An equipment tray slides into a tubular pressure hull, bolted to the end plug at one end only. Design what carries its free end and keeps its metal off the hull's polished seal bore on the way in. There are two trays in a vehicle, so 60 a year.

Measure from the hull's axis at the tray's free end, with y negative toward the plug. The tray's flat underside lies at z = -55. Four M5 screws come down through it at x = ±56, y = -50 and -145. The seal bore is 244 mm across, the wall behind it 248 mm, and a ramp of 1 in 4 leads up to the 240 mm band where at least the last 16 mm of the tray come to rest. A loaded tray weighs up to 5 kg; allow 100 N. A stick-on water probe, 16 x 10 mm, must face the plug at y = -160, centred at z = -114. Under one of the two trays hang ballast bars, 85 mm wide about x = 0, from y = -156.5 to -49.5 and down to z = -105. The hull is dry inside.

PA12 slides on the seal bore without scoring it, and sintering gives the curved underside at 60 a year without a mould.

Two runners, 12 mm wide and 185 mm long, follow the tray's screws at x = ±56. A 10 mm web joins them at the free end and forms the saddle that rests in the band. The underside has a 119.7 mm radius, 0.3 mm less than the band, for sintering tolerance. Both ends rise 2 mm over 3 mm, so the leading edge climbs the ramp.

Each screw gets a 6 mm hole, 12 mm deep, for a 10 mm long M5 insert, because threads cut in nylon would wear with repeated service.

A low tie at y = -160 to -150 gives the probe its face near the bottom of the bilge, and passes 3 mm under the ballast. The tie thins to about 0.8 mm where it meets the runners. In place it carries only the probe. On the way in its middle can touch the bore before the runners do, because the underside is more sharply curved than the bore. It then bends by 0.2 mm in the seal bore, or 0.4 mm in the wall behind, before the runners bear. The 0.4 mm takes about 28 N and puts some 30 MPa into the thin ends, where sintered PA12 breaks at about 48 MPa. So it holds, but it is the piece's weak spot, in handling too.

The part in CadQuery (millimetres):

```python
"""Sledge. Two runners that keep a tray's metal off the seal bore, and a saddle on which its far end rests in the hull's band. The origin is on the hull's axis at that end."""

import cadquery as cq

INSERT_LEN = {3: 6, 5: 10, 10: 13}
SINTER_GAP = 0.3
BAND_R = 120
TRAY_FLOOR_Z = -55
SLEDGE_R, SLEDGE_LEN, SLEDGE_WEB, SLEDGE_TIE_Y, SLEDGE_TIE_Z = BAND_R - SINTER_GAP, 185, 10, -160, -108  # lengths from the tray's far end
RUNNER_X, RUNNER_W, RUNNER_SCREW_YS = 56, 12, (-145, -50)


def insert_hole(size, deeper=2):
    """The tool for an insert's hole, down from the origin; the depth is that of the full diameter."""
    r, depth = (size + 1) / 2, INSERT_LEN[size] + deeper
    return (
        cq.Workplane("XZ")
        .polyline([(0, 0.2), (r, 0.2), (r, -depth), (0, -depth - 0.6 * r)])
        .close()
        .revolve(360, (0, 0), (0, 1))
    )


def sledge_screws(tray_len):
    return [(s * RUNNER_X, tray_len + y) for y in RUNNER_SCREW_YS for s in (1, -1)]


runners = (
    cq.Workplane("XY", origin=(0, 0, TRAY_FLOOR_Z))
    .pushPoints([(s * RUNNER_X, -SLEDGE_LEN / 2) for s in (1, -1)])
    .rect(RUNNER_W, SLEDGE_LEN)
    .extrude(-SLEDGE_R)
)

# the saddle, and a low tie that carries the leak probe
saddle = (
    cq.Workplane("XY", origin=(0, -SLEDGE_WEB / 2, TRAY_FLOOR_Z))
    .rect(2 * RUNNER_X, SLEDGE_WEB)
    .extrude(-SLEDGE_R)
)
tie = (
    cq.Workplane("XY", origin=(0, SLEDGE_TIE_Y + SLEDGE_WEB / 2, SLEDGE_TIE_Z))
    .rect(2 * RUNNER_X, SLEDGE_WEB)
    .extrude(-SLEDGE_R)
)

band = (
    cq.Workplane("XY")
    .polyline([(0, -SLEDGE_LEN), (SLEDGE_R - 2, -SLEDGE_LEN), (SLEDGE_R, 3 - SLEDGE_LEN), (SLEDGE_R, -3), (SLEDGE_R - 2, 0), (0, 0)])
    .close()
    .revolve(360, (0, 0), (0, 1))
)

sledge = runners.union(saddle).union(tie).intersect(band)
for x, y in sledge_screws(0):
    sledge = sledge.cut(insert_hole(5).translate((x, y, TRAY_FLOOR_Z)))

result = sledge
```
